- Job: cover the encoder of a gimbal's pitch motor and join the motor to the fork's prong.
- Positions are along the motor axis, from its front face.
- Motor base: face at z = 18.5, with a rim 46 mm outside and 43.5 inside that stands 1 mm proud; four M2.5 threads on a 39 mm circle, at 45° to the lead direction.
- Prong: flat face at z = 26, centring hole 12 mm. Its screws pass on the same 39 mm circle and must clamp prong, housing and base together.
- Inside: encoder board 33.4 mm across, and a turning magnet 17 mm across that ends at z = 23.
- Leads pass on the axis, in a bush of 7 mm outside, and 13.6 mm to one side, where the prong holds a bush of the same size.
- Load at 3 g: 20 N across the axis or 34 N along it, plus 0.1 N m torque.
- Dusty air; 20 a year.

The housing is a spacer and a lid at once, so it has to be stiff between two faces and hollow inside. It is turned from 6061-T6, and five holes are drilled beside the central bore.

A 43.45 mm spigot enters the base's rim, and an 11.95 mm boss, 1 high, enters the prong. Both are turned about one axis, so the motor sits true to the prong.

The room is 34.5 mm across, 0.55 clear of the board all round. The 2 mm rear wall starts at z = 24, 1 mm behind the magnet.

Four 2.7 mm holes run right through, so one set of screws clamps the whole stack and the housing needs no threads. About 0.9 mm of metal remains between them and the room. The screws only press on this wall lengthwise. Both lead holes are 7.1: the middle one takes a bush, and the other lines up with the bush in the prong.

The part in FreeCAD (millimetres):

```python
"""Pitch housing."""

import math
import FreeCAD as App
import Part
from FreeCAD import Vector

EDGE = 0.3  # broken edges and lead-ins
PLAY = 0.05  # pilots and bonded seats
CLEAR = {2: 2.2, 2.5: 2.7, 3: 3.2}
BOSS_D, BOSS_H = 12, 1  # pilot on the back of a housing
BUSH_D = 7
LEAD_HOLE = BUSH_D + 0.1

DIAGONALS = (45, 135, 225, 315)

length = 26
back = 18.5  # rear face of the base's plate
skirt = 1  # rim that centres the housing
housing_d = 46
pilot = 43.5
room = 34.5  # encoder room
wall = 2  # rear wall of the housing
rim_circle = 39  # four M2.5 join housing and base
lead = (13.6, 0)  # radius and angle at which the leads pass the base
floor_z = length - wall


def polar(r, angle):
    return r * math.cos(math.radians(angle)), r * math.sin(math.radians(angle))


def ring_of(d, angles):
    return [polar(d / 2, a) for a in angles]


def section(outside, inside):
    """The half section of a turned piece. Both lists rise along z as (diameter, z)."""
    points = [Vector(d / 2, 0, z) for d, z in outside + inside[::-1]]
    return Part.Face(Part.makePolygon(points + points[:1]))


def hole(x, y, d, depth):
    """The cutter of a plain hole into the rear face."""
    return Part.makeCylinder(d / 2, depth, Vector(x, y, length - depth))


def housing_profile():
    spigot, shoulder, boss, end = pilot - PLAY, back + skirt + 0.1, BOSS_D - PLAY, length + BOSS_H
    outside = [(spigot - 2 * EDGE, back), (spigot, back + EDGE), (spigot, shoulder), (housing_d, shoulder), (housing_d, length - 0.8),
               (housing_d - 1.6, length), (boss, length), (boss, end - EDGE), (boss - 2 * EDGE, end)]
    return outside, [(room, back), (room, floor_z), (LEAD_HOLE, floor_z), (LEAD_HOLE, end)]


def housing():
    body = section(*housing_profile()).revolve(Vector(0, 0, 0), Vector(0, 0, 1), 360)
    return body.cut([hole(x, y, CLEAR[2.5], length - back) for x, y in ring_of(rim_circle, DIAGONALS)])


result = housing().cut(hole(*polar(*lead), LEAD_HOLE, wall))
Part.show(result)
```
